Needed at 800 a year, two for each cryocooler, this ring keeps a reciprocating displacer from rubbing on its honed 87 mm steel cylinder; a separate seal holds the gas. It lies in a groove 8.1 mm wide with an 84 mm floor, in a body of up to 86.6 mm diameter, and at the warm end it must also keep in a loose cross pin, 5 mm thick, whose ends lie 2 mm below the middle of the groove's floor. The displacer weighs about 2.7 kg and may run lying on its side, which puts up to 2.7 × 9.81 = 26 N on a ring, over 25 mm strokes at 72 cycles a minute for 8,000 hours in oil-free helium; one ring works near the cold end, and both may be baked at 70 °C while stopped.

A ring that slides dry for 8,000 hours, partly in the cold, is best made of filled PTFE. The load is light: 26 N on 86.9 × 8 mm is 0.04 MPa. It is turned, then slit with a cutter.

The 84 mm bore sits on the groove's floor and the 86.9 mm outside leaves 0.05 mm a side to the cylinder. The displacer's body stands 0.2 mm off the cylinder, so the ring can lose 0.15 mm before the body touches. A width of 8 mm leaves 0.1 mm of play in the groove and covers the 5 mm pin with 1.5 mm to spare on each side.

The 3 mm slit lets the ring spring open over the body for fitting. It also takes up growth: 268 × 0.0001 × 50 = 1.3 mm from 20 to 70 °C. The slit is too narrow for the pin to escape.

The part in OpenSCAD (millimetres):

```openscad
// Wear ring.

$fn = 360;

BORE = 87;
RING_BORE = 84;
WEAR_W = 8;
WEAR_SLIT = 3;
RING_PLAY = 0.1;
eps = 0.01;

module ring(inside, outside, length) {
    difference() {
        cylinder(d = outside, h = length);
        translate([0, 0, -eps])
            cylinder(d = inside, h = length + 2 * eps);
    }
}

difference() {
    ring(RING_BORE, BORE - RING_PLAY, WEAR_W);
    translate([BORE / 2 - WEAR_W / 2, -WEAR_SLIT / 2, -eps])
        cube([WEAR_W, WEAR_SLIT, WEAR_W + 2 * eps]);
}
```
